We have a flat aluminium spine for a boat's rudder and need the streamlined blade that goes over it.

Measure from the stock's axis and from the blade's top edge. The spine is 6.35 mm thick, runs from 5 to 55 mm behind the axis and reaches 190 mm down. It has four lightening holes and is pushed in from above.

The blade should give about 60 N of side force when hard over at 4 knots, centred about 120 mm down. Keep the turning moment on the stock under 3 N m even when the blade has stalled; the steering servo is small. It stays in sea water, and must not hold water when the boat is lifted out. Nothing close by limits its outline. Build rate is 120 boats a year, one blade each.

Side force sets the area. At 2.06 m/s the water's dynamic pressure is 2.2 kPa. A blade 240 mm deep, with a chord of 130 at the top and 112 at the tip, has 0.029 m² and gives 63 N at a lift coefficient of 1.

The nose lies 28 mm ahead of the axis at the top and 20 at the tip. Stalled, with its force at half chord, the blade turns the stock with 60 N x 0.0365 m = 2.2 N m.

It is a hollow, symmetric section, sintered from PA12 and painted. Its skins grow from about 1.7 mm just behind the nose to 2.8 mm near the tail. A mould for a closed hollow would need a lost core. Three 6 mm webs grip the spine at its edges and middle. The slot has 0.2 mm on every side for adhesive and is 191 mm deep.

The webs make four cells. Each has a 4 mm hole at the tip, which lets out loose powder first and water later, and a 4 mm vent through both skins, centred 5 mm below the top edge and as far aft as its tip hole. Without the vents, all four cells would be closed at the top once the spine is glued in: no air would get in, and a full cell would stay full, like a straw under a finger. The four would keep about 0.15 litres. The vents pierce both skins because the spine parts each of the two middle cells into a port and a starboard half. Air blown in there also drives out the powder.

The part in CadQuery (millimetres):

```python
"""Rudder foil."""

import math
import cadquery as cq

HEAVY_PLATE = 6.35
SKIN = 2
WEB = 6
FOIL_SPAN = 240
FOIL_SPINE = (5, 55)
SPINE_DEPTH = 190
FOIL_ROOT, FOIL_TIP = (-28, 130, 19), (-20, 112, 16)  # nose, chord, thickness


def foil(nose, chord, thick, z):
    """A symmetric NACA four-digit section with a blunt tail."""
    half = lambda s: 5 * thick * (0.2969 * math.sqrt(s) - 0.126 * s - 0.3516 * s**2 + 0.2843 * s**3 - 0.1015 * s**4) + 0.5 * s
    shares = [(k / 8) ** 2 for k in range(-8, 9)]
    points = [(nose + s * chord, math.copysign(half(s), k - 8)) for k, s in enumerate(shares)]
    return cq.Workplane("XY", origin=(0, 0, z)).spline(points).close().val()


def foil_room(nose, chord, thick, z):
    """The hollow of a foil."""
    return foil(nose + SKIN + 0.5, 0.84 * chord, thick - 2 * SKIN - 0.2, z)


def webs(fore, aft):
    """Three upright webs, which carry a hollow foil on its spine."""
    return (
        cq.Workplane("XY")
        .center((fore + aft) / 2, 0)
        .rarray((aft - fore) / 2, 1, 3, 1)
        .box(WEB, 40, 1000)
    )


blade = cq.Workplane(obj=cq.Solid.makeLoft([foil(*FOIL_ROOT, 0), foil(*FOIL_TIP, -FOIL_SPAN)]))
room = cq.Workplane(
    obj=cq.Solid.makeLoft([foil_room(*FOIL_ROOT, -SKIN), foil_room(*FOIL_TIP, SKIN - FOIL_SPAN)])
).cut(webs(*FOIL_SPINE))
spine_slot = (
    cq.Workplane("XY")
    .center(sum(FOIL_SPINE) / 2, 0)
    .rect(FOIL_SPINE[1] - FOIL_SPINE[0] + 0.4, HEAVY_PLATE + 0.4)
    .extrude(-SPINE_DEPTH - 1)
)

# a drain hole at the tip of each cell, and a vent through both skins near its top
cells = (-6, 17, 42, 61)
drains = (
    cq.Workplane("XY", origin=(0, 0, -FOIL_SPAN))
    .pushPoints([(x, 0) for x in cells])
    .circle(4 / 2)
    .extrude(2 * SKIN)
)
vents = (
    cq.Workplane("XZ")
    .pushPoints([(x, -5) for x in cells])
    .circle(4 / 2)
    .extrude(20, both=True)
)

result = blade.cut(room).cut(spine_slot).cut(drains).cut(vents)
```
